A robot's water cannon bolts down onto this flange, which tops an upright stainless feed tube. The joint follows DN100 PN16: 220 mm outside, eight bolts on 180 mm, with a mating flange 18 mm thick and M16 bolts put in from above. Taking the gasket face as zero, the tube, 114.3 mm outside with a 3 mm wall, ends 6 mm below it. A 76.1 mm pipe leaves the tube sideways with its axis 61.5 mm below the face, midway between two bolts. Test pressure is 12 bar, and the jet's recoil adds about 500 N m. The water may be dirty or salty. We build 100 a year.

The side pipe decides how the bolts are held. With an 18 mm flange, a nut beside the pipe would have 12.7 mm of height and needs 14.8. The eight holes are therefore threaded M16 in the flange itself, and the cannon can be changed from above with one spanner.

The bolts are lightly loaded. Pressure on the 114.6 mm bore gives 12.4 kN, or 1.55 kN each, and the recoil adds 4 × 500 / (8 × 0.18) = 1.4 kN to the worst one.

The bore runs straight through with 0.3 mm of clearance on the tube. As the tube stops 6 mm below the face, the torch reaches its end from above and the weld stays under the gasket. 304 welds to the tube and resists the water, if salt is rinsed off after use. The blank is laser-cut, turned for a flat face, then drilled in a jig.

The part in build123d (millimetres):

```python
"""Stand flange. z = 0 is its underside; the gasket face, the brief's zero, lies at z = 18."""

import math
from build123d import *

STAND_D = 114.3
FLANGE_D = 220
FLANGE_T = 18
FLANGE_PCD = 180
STAND_HOLE = STAND_D + 0.3


def turn(point, angle):
    c, s = math.cos(math.radians(angle)), math.sin(math.radians(angle))
    return (point[0] * c - point[1] * s, point[0] * s + point[1] * c)


def ring_of(diameter, count, start=0):
    return [turn((diameter / 2, 0), start + 360 * k / count) for k in range(count)]


DOWN = (Align.CENTER, Align.CENTER, Align.MAX)


def outline(points, plane=Plane.XY, corner=fillet):
    """A closed sketch; a third number rounds (or bevels) that corner."""
    area = sum(a[0] * b[1] - a[1] * b[0] for a, b in zip(points, [*points[1:], points[0]]))
    with BuildSketch(plane) as sketch:
        Polygon(*[p[:2] for p in points][:: 1 if area > 0 else -1], align=None)
        for p in points:
            if len(p) > 2 and p[2]:
                corner(sketch.vertices().sort_by_distance((p[0], p[1], 0))[0], p[2])
    return sketch.sketch


def half(points):
    """Half section (radius, height, chamfer) of a round piece."""
    return outline(points, Plane.XZ, chamfer)


def holes(plane, points, d, depth):
    """Holes that go into the plane, against its normal."""
    with Locations(*[Location(plane) * Pos(*p) for p in points]):
        Cylinder(d / 2, depth, align=DOWN, mode=Mode.SUBTRACT)


def top(z):
    return Plane.XY.offset(z)


FLANGE_BOLTS = ring_of(FLANGE_PCD, 8, 22.5)
bore = STAND_HOLE
hole = 16

with BuildPart() as part:
    revolve(half([(bore / 2, 0), (FLANGE_D / 2, 0, 1), (FLANGE_D / 2, FLANGE_T, 1), (bore / 2, FLANGE_T)]))
    holes(top(FLANGE_T), FLANGE_BOLTS, hole, FLANGE_T)

result = part.part
```
